- Dead weight low in a submarine's dry hull. Ten are needed per boat, in five pairs side by side, each at least 2.5 kg.
- Datum: the boat's centreline, and the top of the rail that the block stands on.
- Rail: 50 wide, centred 35 mm from the centreline, with two M6 threads 50 mm apart along it.
- Free room for one block: from the centreline to the hull's skin 93 mm out, 83 mm lengthwise, and 51 mm up to the tanks' caps.
- Goes in by hand through an opening 125 mm wide, before the tanks.
- Condensation is possible; the block must not shift when the boat hits a wall.
- Twenty a year.

Here the room decides, so I fill it with a plain cuboid: 90 mm across, 81 long and 50 high. In mild steel that is 0.36 litres and 2.8 kg. Lead would be heavier, but steel is simply sawn from flat bar and drilled, and it holds a tight screw without creeping.

The block starts 1 mm from the centreline, so a pair has 2 mm between them. Its centre of gravity is 46 mm out, still over the rail, so it stands steady before it is screwed down.

Two 6.6 mm holes lie over the rail's threads, 34 mm from the inner side. Only 1 mm is left under the tanks' caps, so the heads must be sunk: counterbores of 11 mm, 7 deep, hide a 6 mm head. The hole pattern is symmetrical lengthwise, so the same block, turned round, serves both sides. Paint keeps off rust.

The part in CadQuery (millimetres):

```python
"""Ballast block."""

import cadquery as cq

SIDES = (1, -1)
RAIL_X = 35
BLOCK_W, BLOCK_L, BLOCK_H, BLOCK_GAP, BLOCK_PITCH, BLOCK_SINK = 90, 81, 50, 1, 50, 7

height = BLOCK_H
width = BLOCK_W
length = BLOCK_L

result = (
    cq.Workplane("XY", origin=(BLOCK_GAP, 0, 0))
    .box(width, length, height, centered=(False, True, False))
    .faces(">Z")
    .workplane(origin=(0, 0, 0))
    .pushPoints([(RAIL_X, s * BLOCK_PITCH / 2) for s in SIDES])
    .cboreHole(6.6, 11, BLOCK_SINK)
)
```
